The job: keep the flat front window of an underwater camcorder housing in its seat.

- The acrylic window is 70 mm across and 14 mm thick, and lies flush with the housing's front face once its gasket is squeezed by 0.2 mm. The gasket is 1 mm EPDM, 56 mm inside and 70 mm outside.
- The face has twelve M3 threads, 6 mm deep, evenly spaced on a 77 mm circle. The screws are 8 mm long with 6 mm heads.
- A lens hood surrounds the part, 89.4 mm inside.
- The aperture behind the window is 56 mm and the camcorder has a wide view, so nothing should cut into it. The front of its lens is 26 mm behind the housing's face.
- At depth the sea presses the window in. The load comes on deck: closed at 0 °C and left at 50 °C, the trapped air pushes it out with about 70 N.
- Salt water, with stainless screws. 200 a year.

Seventy newtons over twelve screws is 6 N each. Squeezing the gasket by a fifth takes more: at a rough 1 to 5 MPa over its 1385 mm², 1.4 to 7 kN, or 0.1 to 0.6 kN a screw. The window pushes inside the screw circle and the ring levers on its outer edge, which about doubles that, to 0.2 to 1.2 kN. A soft stainless M3 holds only 1 kN, so the screws are of class 70, which hold 2.2 kN. Beyond that, even pressure on the gasket and a clear view matter most.

I make a flat ring of 3 mm 6061. The 8 mm screws then reach 5 mm into the 6 mm threads. The bore is 60 mm, wider than the aperture, and still covers 5 mm of the window's edge all round. But it lies ahead of the window, so it bounds the view: from the front of the lens, through 12 mm of air and 14 mm of acrylic, at most about 115° of the lens's angle in air stays clear, which is 78° in water. The lens's entrance pupil lies behind its front glass, and 5 mm of that would leave only 100°, or 70° in water. So before the ring is made, film from inside the housing at the camcorder's widest setting, with a 1 mm card ring of this bore on the window: in air it cuts off as much as the ring does in water. If the card shows in the picture, so will the ring, and a 64 mm bore would gain only 4°. A 1.2 mm bevel on its front edge keeps the metal out of wide rays.

The outside is 87.5 mm, nearly 1 mm clear of the hood all round, and the screw heads sit fully on the ring. The 3.4 mm holes stay 1.8 mm outside the window's edge, so no screw can touch the acrylic.

The blank and its holes are laser cut, the bevel is turned, and tumbling takes off the burrs. Hard anodising protects it beside the stainless screws, which are set in insulating jointing compound because their heads wear through the coat as they turn.

CAD program (CadQuery, mm):

```python
"""Window ring."""

import cadquery as cq

CLAMP_RING_D = 87.5
CLAMP_RING_BORE = 60
CLAMP_RING_T = 3
WINDOW_SCREW_R = 38.5
WINDOW_SCREWS = 12
CLAMP_RING_BEVEL = 1.2


result = (
    cq.Workplane("XY")
    .circle(CLAMP_RING_D / 2)
    .circle(CLAMP_RING_BORE / 2)
    .extrude(CLAMP_RING_T)
    .faces(">Z")
    .edges(cq.selectors.RadiusNthSelector(0))
    .chamfer(CLAMP_RING_BEVEL)
    .faces(">Z")
    .workplane()
    .polarArray(WINDOW_SCREW_R, 0, 360, WINDOW_SCREWS)
    .hole(3.4)
)
```
